At the end of a swinging arm that evens out the pull of winding wire, a small piece must carry a ceramic roller beside the arm. With the middle of the roller as datum, the arm's axis lies 12 mm behind it, and the arm ends 7 mm short of the roller's axis in an M6 outside thread 14 mm long; the roller's steel core has a 6 mm bore and its rear face lies 5.5 mm behind the datum. Two strands load the roller with up to 120 N together, and the arm, pivoted 158 mm away, must follow quick changes, so weight counts here; 120 pieces are needed a year.

The piece joins two threads at right angles, so a plain block will do. It is 13 mm thick along the roller's axis. Half of that, 6.5, brings its face exactly to the roller's core, which is clamped there by an M6 screw. It is 12 mm wide and 27 long.

The arm screws 13 mm deep into a 15 mm hole. The cross thread for the roller goes right through, with 2 mm of metal left between the two holes and 4 mm beyond.

Aluminium 6061 makes it about 9 g; steel would be about 27 g at the far end of the arm. The long thread engagement makes up for the softer metal. The roller's offset can twist the tip on the arm with 120 × 12 = 1.4 N m, so that thread needs locking compound. I saw it from flat bar 12 mm thick and drill and tap it from two sides. The two faces across the roller's axis are milled to 13 mm, which is no stock size, and so that the roller's core seats square; the others stay as rolled or sawn.

The part in OpenSCAD (millimetres):

```openscad
// Dancer tip. The origin is the arm's pivot, on the arm's axis: z runs along the arm,
// x to the rear, and the middle of the roller lies at (-12, 0, 158).

$fn = 96;

DANCER_ARM = 158;

width = 13;
depth = 12;
bottom = DANCER_ARM - 20;
top = DANCER_ARM + 7;
bore_d = 6;
eps = 0.01;

difference() {
    translate([-width / 2, -depth / 2, bottom])
        cube([width, depth, top - bottom]);

    // M6
    translate([0, 0, bottom - eps])
        cylinder(d = bore_d, h = 15 + eps);

    // M6
    translate([0, 0, DANCER_ARM])
        rotate([0, 90, 0])
            cylinder(d = bore_d, h = width + 1, center = true);
}
```
